- The pin through which a rotating selector cam moves a switch lever.
- Datum: the cam's axis; x is the distance out from it along the pin, mm.
- The lever is zinc, cast round the pin from x 29 to 35. The pin must neither pull out nor creep.
- The cam's finger reaches out to x 25 and slides along the pin while pushing it.
- At off, the pin's centre line stands 13.2 above the cam's axis, and its end must just clear a rim of radius 23.
- If the lever swings down to the axis while the rim is there, the rim must block it. Where the rim is cut away, to radius 18.8, the pin must pass.
- Worst load: 4.5 N m on the cam, about 205 N at x 22.
- Greased, 6,000 cycles; 40,000 a year.

Sliding under load calls for a hard skin on a tough core: 16MnCr5, case-hardened to 58 HRC and blackened. The plain round shape is headed from wire, and the groove is turned in before hardening.

The pin is 5 thick and 15.5 long, from x 19.5 to 35. At the axis its end overlaps the 23 rim by 3.5 and clears the 18.8 floor by 0.7.

The end is a full 2.5 radius for a reason. With its centre at x 22 and 13.2 up, it stands 25.6 from the axis, so its surface clears the rim by 0.1. A square end of the same length would strike the rim.

At the lever's face, 205 N acting 7 mm out gives 1,435 N mm, or 117 MPa in the 5 mm section.

A groove 1.6 wide and 4.2 across lies in the middle of the cast length. Zinc fills it and locks the pin endways.

The part in FreeCAD (millimetres):

```python
"""Lever pin, drawn along Z from the centre of its round end: Z 0 is x 22 from the cam's axis, and Z runs outward."""

import FreeCAD as App
import Part
from FreeCAD import Vector

LEVER_X = 29
LEVER_PIN_D, LEVER_BALL_X, LEVER_SEAT_L, LEVER_GROOVE = 5, 22, 6, (4.2, 1.6)  # the lever is cast into the groove


def groove(starts, diameter, width):
    """A groove round the Z axis, from each start forward."""
    rings = []
    for z in starts:
        outer = Part.makeCylinder(diameter, width, Vector(0, 0, z))
        inner = Part.makeCylinder(diameter / 2, width, Vector(0, 0, z))
        rings.append(outer.cut(inner))
    return rings


radius, length = LEVER_PIN_D / 2, LEVER_X + LEVER_SEAT_L - LEVER_BALL_X
ball = Part.makeSphere(radius, Vector(0, 0, 0), Vector(0, 0, 1), -90, 0, 360)
pin = Part.makeCylinder(radius, length).fuse(ball).removeSplitter()
pin = pin.cut(groove([length - (LEVER_SEAT_L + LEVER_GROOVE[1]) / 2], *LEVER_GROOVE))

result = pin
Part.show(result)
```
